- Closes the filling and the draining port of a vacuum pump's oil tank. One port faces up, the other sideways; both have the same thread and ring seat.
- Port: G3/4 thread in aluminium. Measured from its face, a ring seat 33 mm wide is 1.9 mm deep, and the drain port opens into the tank at 11.5 mm, the filling port at 9.1 mm.
- Seal: bought O-ring, 25.5 x 2.5 mm, which should come out with the part.
- Opened and closed by hand, without a tool, often with oily fingers.
- Mineral oil at about 70 °C; pressure in the tank up to 0.5 bar over atmosphere.
- Free room round each port: 60 mm across.
- Two per pump, so 6,000 a year.

At 6,000 a year a mould can form thread, head and grip in one shot. Glass-filled polyamide stands hot oil, and its thread won't seize in the aluminium port.

The grip is a bar 34 mm long and 9 mm high, for thumb and finger. Under it, the 42 mm head reaches 4.5 mm past the ring seat all round and closes the O-ring into it. The ring is stretched from 25.5 mm over the 26.4 mm thread, so it stays on the plug.

The shank is 11 mm long. At the drain, 9.1 mm of it is in the thread below the ring seat, which is five turns, and it stops 0.5 mm short of the tank's inside. The filling port is shallower: there 7.2 mm is in the thread, which is four turns, and the shank reaches 1.9 mm into the tank.

The shank is hollow, 19.5 mm wide at its mouth. That leaves about 2.3 mm under the thread against 3 mm in the head, so the plug cools evenly. Tank pressure pushes with only 0.05 × 855 = 43 N.

The model, in CadQuery:

```python
"""Oil plug."""

import cadquery as cq

PLUG_D = 42
PLUG_L = 11
G34 = 26.44


def cone(d, height, draft, z=0):
    """A drafted boss or core pin that rises from its root diameter."""
    return cq.Workplane("XY", origin=(0, 0, z)).circle(d / 2).extrude(height, taper=draft)


grip = cq.Sketch().rect(3.5, 34).vertices().fillet(1.2)

part = (
    cone(PLUG_D, 3, 1)
    .union(cq.Workplane("XY", origin=(0, 0, 3)).placeSketch(grip).extrude(9, taper=2))
    .edges(cq.selectors.BoxSelector((-PLUG_D, -PLUG_D, 2.99), (PLUG_D, PLUG_D, 3.01)))
    .fillet(0.8)
)
part = part.union(cq.Workplane("XY").circle(G34 / 2).extrude(-PLUG_L))

core = cone(19.5, PLUG_L, 1.5, -PLUG_L).faces(">Z").edges().fillet(0.8)

result = part.cut(core)
```
